The operator of a folding machine presets the fold angle on a dial at the apron's hinge. The arm to be designed is turned by hand to the angle, clamped, and then swings with the apron until it trips a switch.

Measured from the dial's centre:
- An M10 stud through the centre clamps the arm; its knob is 46 mm across.
- A 10 mm pin, pressed into the arm, must meet the switch's roller at a radius of 90 mm. The force is a few newtons.
- A 6 mm pin, also pressed in, runs in a curved slot at a radius of 14 mm and limits the setting to 0 to 135 degrees. The slot is laid out for a pin on the line from the centre to the switch pin.
- The scale's ticks start at a radius of 48 mm. They are laid out for a pointer 25 degrees clockwise of the switch pin, seen from outside.
- The dial's face is 2 mm behind the arm.

Indoor use, handled daily. 150 a year.

The arm holds two pins in fixed places and shows an angle, so a flat plate is enough. I laser cut it from 6 mm S355, which gives the pressed pins a firm seat, and blacken it.

The bar tapers from 32 mm wide at the centre to 24 mm at the switch pin. Its rounded end has a 12.5 mm radius, which leaves 7.5 mm of steel round the 10 mm pin.

The pointer is part of the same outline, a small triangle on the clockwise edge. Its tip is at a radius of 50 mm, just over the start of the ticks and well outside the knob, so the reading stays in view. Cut together with the arm, it can't slip against the switch pin.

A plain triangle would end in a sharp 29-degree point that stands 7 mm out from the bar, and edges left as cut could scratch the hand that turns the arm. So the tip is rounded to a 0.5 mm radius, and the outline's edges are broken by 0.3 mm before the arm is blackened. A break of 0.5 mm would use up the tip's whole radius at both faces.

Rounding alone would draw the tip in to 48.6 mm from the centre and put it 0.6 degrees off its line. The pointer's edges therefore run toward a corner at 51.5 mm and 25.6 degrees, which brings the rounded tip to 50 mm and 25 degrees.

The centre hole is 10.1 mm, a close fit on the M10 stud. The pins' holes are drilled and reamed 0.02 mm under size, since a laser-cut hole isn't true enough for a press fit.

The model, in build123d:

```python
"""Dial arm. The origin is the dial's centre, on the arm's face toward the dial; x points outward and z toward the switch pin."""

from math import cos, radians, sin
from build123d import *

def sind(a):
    return sin(radians(a))


def cosd(a):
    return cos(radians(a))


PIN_TIGHT = 0.02  # off the hole that grips a dowel pin
ARM_T = 6
ARM_R = 90
ARM_STOP_R = 14
ARM_STOP_D = 6
POINTER_R = 50
POINTER_ANGLE = 25
POINTER_ROOT = 30
TIP_R = 0.5  # on the pointer's tip
EDGE_BREAK = 0.3  # on the outline's edges; it must stay below TIP_R
X, Y, Z, O = Vector(1, 0, 0), Vector(0, 1, 0), Vector(0, 0, 1), (0, 0, 0)


def aim(at, way):
    """A place whose z points along way."""
    return Plane(at, z_dir=way).location


CUT = Mode.SUBTRACT
ON_BASE = (Align.CENTER, Align.CENTER, Align.MIN)


def prism(axis, corners, start, end, rounds=(), mode=Mode.ADD):
    """Extrudes an outline of corners (u, v) or (u, v, radius), with circles (u, v, radius) added, along "x", "y" or "z"."""
    plane, along = {"x": (Plane.YZ.offset(start), X), "y": (Plane.XZ.offset(-start), Y), "z": (Plane.XY.offset(start), Z)}[axis]
    points = [c[:2] for c in corners]
    if sum(a[0] * b[1] - a[1] * b[0] for a, b in zip(points, points[1:] + points[:1])) < 0:
        points.reverse()
    with BuildSketch(plane) as outline:
        if points:
            Polygon(*points, align=None)
        for u, v, radius in (c for c in corners if len(c) == 3):
            fillet(outline.vertices().sort_by_distance((u, v, 0))[0], radius)
        for u, v, radius in rounds:
            with Locations((u, v)):
                Circle(radius)
    extrude(outline.sketch, end - start, dir=along, mode=mode)


def mirrored(half):
    """A whole outline from its half at positive u."""
    return half + [(-c[0], *c[1:]) for c in reversed(half)]


def boss(places, along, d, length, mode=Mode.ADD):
    with Locations(*[aim(p, along) for p in places]):
        Cylinder(d / 2, length, align=ON_BASE, mode=mode)


def drill(places, along, d, depth, blind=False, counterbore=None, countersink=None):
    boss(places, along, d, depth, CUT)
    if blind:
        with Locations(*[aim(Vector(p) + along * depth, along) for p in places]):
            Cone(d / 2, 0, 0.3 * d, align=ON_BASE, mode=CUT)
    if counterbore:
        boss(places, along, *counterbore, CUT)
    if countersink:
        with Locations(*[aim(p, along) for p in places]):
            Cone(countersink / 2, d / 2, (countersink - d) / 2, align=ON_BASE, mode=CUT)


with BuildPart() as piece:
    prism("x", mirrored([(16, 0), (12, ARM_R)]), 0, ARM_T, rounds=[(0, 0, 17), (0, ARM_R, 12.5)])
    corner_r, corner_angle = POINTER_R + 1.5, POINTER_ANGLE + 0.6  # the rounding brings the tip back to POINTER_R and POINTER_ANGLE
    prism("x", [(0, 0), (corner_r * sind(corner_angle), corner_r * cosd(corner_angle)), (0, POINTER_ROOT)], 0, ARM_T)  # the pointer, on the clockwise edge seen from outside
    fillet(piece.edges().filter_by(Axis.X), TIP_R)  # the tip, and the outline's inner corners, so that the edge break runs on round them
    inner, *_, outer = piece.faces().sort_by(Axis.X)
    chamfer(inner.outer_wire().edges() + outer.outer_wire().edges(), EDGE_BREAK)
    drill([O], X, 10.1, ARM_T)
    drill([(0, 0, ARM_R)], X, 10 - PIN_TIGHT, ARM_T)
    drill([(0, 0, ARM_STOP_R)], X, ARM_STOP_D - PIN_TIGHT, ARM_T)

result = piece.part
```
